The domed head of our evaporator's bell jar needs a ring of cooling water on its outside, so that nobody touches steel above 60 °C while lamps and melt heat it from within.

The head is 304, and its crown is a sphere of 508 outside radius, centred on the jar's axis. That sphere ends 241 from the axis, where the knuckle begins. A second cooling ring nearer the middle reaches out to 151.

Water comes and goes by two bosses, 16 outside, that stand square to the crown where it is 212 from the axis, 55° apart round it. Each takes a hose elbow. The flow is 2 l/min at 3 bar, in series with the rest of the jar's cooling.

The jar is lifted and lowered on every run, with the ring on it. We build 25 a year.

The crown itself can be one side of the water duct, so the ring is an open channel, rolled from 304 section into a closed hoop and TIG welded to the head along both legs.

At 212 from the axis the crown slopes by asin(212 / 508) = 24.7°, and the channel is rolled to that cone. Without the tilt, one leg would stand 13 mm off the steel. It is 30 wide, 7 high and 1.5 thick, and stays on the spherical part: its outer edge reaches about 229, short of the knuckle at 241.

The flat back takes the 16 bosses with room for their welds, over two holes of 8. At 3 bar the roof sees 0.3 × 27² / (2 × 1.5²) = 49 MPa.

The ring has no dam, so the water divides between the 55° and the 305° way round. By length, the long way gets about 55 / 360 = 15%, or 0.3 l/min. Whether that keeps the far side under 60 °C must be tested.

The part in OpenSCAD (millimetres):

```openscad
// Outer head channel.

$fn = 96;

CROWN_R = 508;
CHANNEL_W = 30;
CHANNEL_H = 7;
CHANNEL_T = 1.5;
HEAD_RING_R = [135, 212];
REAR_BOSS_TURN = [-68, -55];

WATER_HOLE_D = 8;

r = HEAD_RING_R[1];
turn = REAR_BOSS_TURN[1];

tilt = asin(r / CROWN_R);
seat_r = sqrt(pow(CROWN_R, 2) - pow(CHANNEL_W / 2 - CHANNEL_T, 2));

module channel_section(base, top) {
    half = CHANNEL_W / 2;
    inner = half - CHANNEL_T;
    polygon([
        [-half, base], [-inner, base],
        [-inner, top - CHANNEL_T], [inner, top - CHANNEL_T],
        [inner, base], [half, base],
        [half, top], [-half, top]
    ]);
}

// A place on the head's crown: z points outward from its centre of curvature.
module on_head(lift = 0) {
    translate([0, 0, -CROWN_R])
        rotate([0, tilt, 0])
            translate([0, 0, seat_r + lift])
                children();
}

difference() {
    rotate_extrude($fn = 360)
        translate([0, -CROWN_R])
            rotate(-tilt)
                translate([0, seat_r])
                    channel_section(0, CHANNEL_H);

    for (angle = [0, turn])
        rotate([0, 0, angle])
            on_head(CHANNEL_H)
                cylinder(d = WATER_HOLE_D, h = 4 * CHANNEL_T, center = true);
}
```
